On a palletizing robot's elbow sits a two-legged lever that never tilts: it takes its attitude from a rear rod and hands it to a front rod, so that the load stays level. Seen from the left, with the elbow axis as datum, the rear pin is 555 mm away at 149° upward from straight ahead and the front pin 600 mm away at 27°; measured left from the arm's middle plane, the rear rod's eye begins at 285 mm and lies outward, the front rod's eye ends at 195 mm and lies inward, and a 70 mm shaft carries two tapered roller bearings of 110 mm outside diameter with their backs at 212 and 270 mm. A locknut on the shaft sets these bearings; an 80 × 110 × 10 mm seal closes the hub on the right, and a 162 mm cap with four M6 screws on a 136 mm circle closes it on the left. Each rod pin has a 35 mm journal, a 46 mm washer and a locknut whose spanner is 45 mm across; the rods pull or push with up to 6 kN at rest, a moment of 860 N m, and a 20 mm harness crosses the rear leg in a clamp with two M6 screws 33 mm apart (300 a year).

Stiffness and low weight matter more here than strength, so the rocker is sand-cast in A356, aged to T6, and bored at its three centres.

The two rods run on opposite sides, so the legs lie in different planes: the rear one ends at 280 mm, the front one begins at 200 mm, each 5 mm from its rod's eye. Both ends are 55 mm thick. Of that, 41 mm is bore for the pin, and a 56 mm recess behind it takes washer, nut and spanner.

The hub is 186 mm across and 92 mm wide, with a shoulder between the bearing cups. A grease nipple enters between them from below.

Each leg tapers outward and has a pocket in its left face. At 260 mm from the hub's centre the rear leg carries about 457 N m in its own plane on 130,000 mm³, or 3.5 MPa. Its rod also pulls or pushes with 5.8 kN along the leg, 72 mm to the left of the section's centre: that is 418 N m sideways on 20,500 mm³, or 20 MPa, and 1.5 MPa straight. Together they make 25 MPa, where sand-cast A356-T6 yields at about 165 MPa. Two threads on that leg hold the harness's clamp.

The part in CadQuery (millimetres):

```python
"""Rocker."""

import math
import cadquery as cq

REAR_LEG, REAR_LEG_ANGLE = 555, 149  # to the rear pin
FRONT_LEG, FRONT_LEG_ANGLE = 600, 27  # to the front pin
STOCK, DRAFT, LEAD_IN = 3, 1.5, 1
CUP_PRESS = 0.06
PITCH = {3: 0.5, 4: 0.7, 5: 0.8, 6: 1, 8: 1.25, 10: 1.5, 12: 1.75, 16: 2, 20: 2.5}
TAP_DRILL = {3: 2.5, 4: 3.3, 5: 4.2, 6: 5, 8: 6.8, 10: 8.5, 12: 10.2, 16: 14, 20: 17.5}

BEARING_D, BEARING_WIDTH = 110, 25  # 32014X
LEVER_THICKNESS = 55
LEVER_BORE = 41
NUT_ROOM = 56

ROCKER_HUB = (195, 287)
ROCKER_CONES = (212, 270)
ROCKER_CAP = 162
CHEEK_FACE = 280
ROCKER_PARTING, ROCKER_HUB_D, LEVER_END = 235, 186, 108
FRONT_LEG_FACE = 200


def polar(radius, angle):
    return radius * math.cos(math.radians(angle)), radius * math.sin(math.radians(angle))


def circle_of(count, d, start=0):
    """Evenly spaced spots on a bolt circle."""
    return [polar(d / 2, start + 360 * k / count) for k in range(count)]


def onward(at, length, angle):
    step = polar(length, angle)
    return at[0] + step[0], at[1] + step[1]


REAR_END, FRONT_END = polar(REAR_LEG, REAR_LEG_ANGLE), polar(FRONT_LEG, FRONT_LEG_ANGLE)


def side_view(y):
    """The workplane at y with x and z as its axes; it looks along -y."""
    return cq.Workplane("XZ", origin=(0, y, 0))


def turned(profile, at=(0, 0)):
    """The solid of a half section, given as (diameter, y) corners, about the y axis through at."""
    return (
        cq.Workplane("XY", origin=(at[0], 0, at[1]))
        .polyline([(d / 2, y) for d, y in profile])
        .close()
        .revolve(360, (0, 0), (0, 1))
    )


def belt(work, angle, near, far):
    """A belt laid round two wheels (distance from the hub, radius) on a leg at that angle."""
    lean = math.degrees(math.acos((near[1] - far[1]) / (far[0] - near[0])))

    def rim(wheel, turn):
        return onward(polar(wheel[0], angle), wheel[1], angle + turn)

    return (
        work.moveTo(*rim(near, -lean))
        .lineTo(*rim(far, -lean))
        .threePointArc(rim(far, 0), rim(far, lean))
        .lineTo(*rim(near, lean))
        .threePointArc(rim(near, 180), rim(near, -lean))
        .close()
    )


def drawn(angle, near, far, y, height, edge, draft=DRAFT):
    """An outline drawn from y by height (along -y), with draft and a rounded far edge."""
    shrink = abs(height) * math.tan(math.radians(draft))
    outline = belt(side_view(y), angle, near, far).workplane(offset=height)
    solid = belt(outline, angle, (near[0], near[1] - shrink), (far[0], far[1] - shrink)).loft(ruled=True)
    return solid.faces("<Y" if height > 0 else ">Y").edges().fillet(edge)


def drafted(d, y):
    """Diameter at y of a round boss that is d wide at the parting."""
    return d - 2 * abs(y - ROCKER_PARTING) * math.tan(math.radians(DRAFT))


def barrel(at, d, y0, y1, edge=6):
    """A round cast boss, drafted both ways from its parting, with its faces milled flat at y0 and y1."""
    low, high = y0 - STOCK, y1 + STOCK
    cast = turned([(0, low), (drafted(d, low), low), (d, ROCKER_PARTING), (drafted(d, high), high), (0, high)], at)
    cast = cast.faces("<Y or >Y").edges().fillet(edge)
    return cast.intersect(turned([(0, y0), (d + 4, y0), (d + 4, y1), (0, y1)], at))


def lever_eye(at, face, back):
    """A lever's seat for a rod pin, with the locknut's recess behind it."""
    way = 1 if face > back else -1
    floor, lead = face - way * LEVER_BORE, way * LEAD_IN
    return turned([
        (0, face), (35 + 2 * LEAD_IN, face), (35, face - lead), (35, floor),
        (NUT_ROOM, floor), (NUT_ROOM, back + lead), (NUT_ROOM + 2 * LEAD_IN, back), (0, back),
    ], at)


def tapped(work, spots, d, depth, run=0):
    """Blind threads along the normal of work. run: how deep the tap's drill goes on."""
    thread = work.pushPoints(spots).circle(d / 2).extrude(depth)
    drill = work.pushPoints(spots).circle(TAP_DRILL[d] / 2).extrude(run or depth + 2 * PITCH[d])
    return thread.union(drill)


# The casting
result = barrel((0, 0), ROCKER_HUB_D, *ROCKER_HUB)
for length, angle, right in (
    (FRONT_LEG, FRONT_LEG_ANGLE, FRONT_LEG_FACE),
    (REAR_LEG, REAR_LEG_ANGLE, CHEEK_FACE - LEVER_THICKNESS),
):
    left = right + LEVER_THICKNESS
    for y in (right + 2, left - 2):
        result = result.union(drawn(angle, (0, 90), (length, 52), ROCKER_PARTING, ROCKER_PARTING - y, 6))
    pocket = drawn(angle, (260, 54), (length - 105, 38), left, min(34, left - ROCKER_PARTING - 5), 6, 4)
    result = result.cut(pocket).union(barrel(polar(length, angle), LEVER_END, right, left, 3))

# Small through holes by which a casting is screwed to the machine's table
fixture_spots = [polar(r, a) for r in (240, 440) for a in (FRONT_LEG_ANGLE, REAR_LEG_ANGLE)]
result = result.cut(side_view(400).pushPoints(fixture_spots).circle(4).extrude(800))

# An eye for two bearings back to back
cup, shoulder = BEARING_D - CUP_PRESS, BEARING_D - 8
low, high = ROCKER_HUB
first, second = ROCKER_CONES[1] - BEARING_WIDTH, ROCKER_CONES[0] + BEARING_WIDTH
result = result.cut(turned([
    (0, low), (cup + 2 * LEAD_IN, low), (cup, low + LEAD_IN), (cup, second), (shoulder, second),
    (shoulder, first), (cup, first), (cup, high - LEAD_IN), (cup + 2 * LEAD_IN, high), (0, high),
]))

# Clamp screws
clamp_spots = [onward(polar(160, REAR_LEG_ANGLE), 16.5, REAR_LEG_ANGLE + turn) for turn in (-90, 90)]
result = result.cut(tapped(side_view(CHEEK_FACE - 2), clamp_spots, 6, 14))

# Cap screws
result = result.cut(tapped(side_view(ROCKER_HUB[1]), circle_of(4, (ROCKER_CAP + BEARING_D) / 2, 45), 6, 16))

result = result.cut(lever_eye(REAR_END, CHEEK_FACE, CHEEK_FACE - LEVER_THICKNESS))
result = result.cut(lever_eye(FRONT_END, FRONT_LEG_FACE, FRONT_LEG_FACE + LEVER_THICKNESS))

# A nipple's thread in the rim of a cast boss, drilled on into the room beside its bearings
nipple_y = sum(ROCKER_CONES) / 2
radius = drafted(ROCKER_HUB_D, nipple_y) / 2 + 0.2
nipple = cq.Workplane("XY", origin=(0, nipple_y, -radius))
result = result.cut(tapped(nipple, [(0, 0)], 6, 8, run=math.ceil(radius - shoulder / 2 + 1)))
```
